Eight magnets drive the shaft of a small servo motor. This piece joins them to the shaft and closes their magnetic circuit on the inside.

- Shaft seat: Ø15.03, 28 long.
- Magnets: arcs of 36°, 28 long and 2.5 thick, with an inner radius of 11.02. They are centred at 0°, 45° and so on round the shaft, with their poles alternating, and are bonded on.
- Beside their edges the magnets are still 1.95 thick; nothing may stand above them there.
- Torque: 1.91 N m at peak, in both directions.
- Speed: up to 5,000 rpm.
- The magnets must land at their angles without a separate jig.
- Quantity: 20,000 a year.

Half of each magnet's flux turns sideways inside this sleeve to reach its neighbour. Half an arc is 3.5 mm wide at radius 11. A wall of 3.5 mm, from Ø15 to Ø22, therefore carries the flux at about the magnet's own density.

The sleeve has one section over its 28 mm, so iron powder can be pressed to shape and sintered, ribs included. Eight ribs stand between the magnets, 1.5 mm wide in gaps of 1.7 mm. They set the angles during bonding and back up the glue: 1.91 N m at radius 11 is 174 N, or 22 N for each magnet. At 0.8 mm high they stay well below the magnets' edges.

The bore is ground to Ø15, which leaves 0.03 mm of interference. Even 10 MPa of grip with a friction of 0.1 would carry more than 9 N m, so no key is needed.

The model, in CadQuery:

```python
"""Rotor sleeve. The magnets' back iron; its ribs space them and take their torque."""

import cadquery as cq

LEAD_IN = 0.3
FRONT_BEARING = (15, 35, 11)
STACK_L = 28
POLES = 8
SLEEVE_D = 22
SLEEVE_RIB = (1.5, 0.8)


rib = (
    cq.Workplane("XY")
    .rect(2 * SLEEVE_RIB[1], SLEEVE_RIB[0])
    .extrude(STACK_L)
    .edges("|Z")
    .fillet(LEAD_IN)
)

result = (
    cq.Workplane("XY")
    .circle(SLEEVE_D / 2)
    .extrude(STACK_L)
    .polarArray(SLEEVE_D / 2, 180 / POLES, 360, POLES)
    .eachpoint(lambda loc: rib.val().moved(loc), combine=True)
    .faces(">Z")
    .workplane(origin=(0, 0, STACK_L))
    .hole(FRONT_BEARING[0])
)
```
